At the top of an engine lifting carriage, a chain link of 9 mm wire, 21 mm wide and 41 mm long inside, pulls up on an M10 bolt with 8.83 kN. The bolt runs through two 5 mm plates whose inner faces must stay 12 mm apart when its nut is tightened, and the link must still swing freely. Design the piece that sits on the bolt between the plates, for 10,000 carriages a year in a damp, oily workshop.

This piece is both a spacer and a seat for the link. On a bare bolt, the link's pull midway between the plates would bend the thread: 8,830 x 17 / 4 = 37.5 Nm, about 690 MPa on an 8.2 mm core, which is above the 640 MPa of a class 8.8 bolt. A stiff sleeve hands the load to the bolt close to the plates, where it acts mostly in shear.

It is a plain ring, 12 mm long, so the nut clamps plates and sleeve solid and leaves the 9 mm link 3 mm of side play. The outside is 16 mm, which goes into the link's 21 mm opening with room to swing. The bore is 10.5 mm, a stock drill size. I turn it from free-cutting steel bar, with 0.5 mm chamfers, and zinc plate it.

The part in CadQuery (millimetres):

```python
"""Link sleeve."""

import cadquery as cq

CHAMFER = 0.5
TOP_GAP = 12
SLEEVE_D, SLEEVE_BORE = 16, 10.5

result = (
    cq.Workplane("XY")
    .circle(SLEEVE_D / 2)
    .extrude(TOP_GAP)
    .edges("%CIRCLE")
    .chamfer(CHAMFER)
    .faces(">Z")
    .workplane()
    .hole(SLEEVE_BORE)
)
```
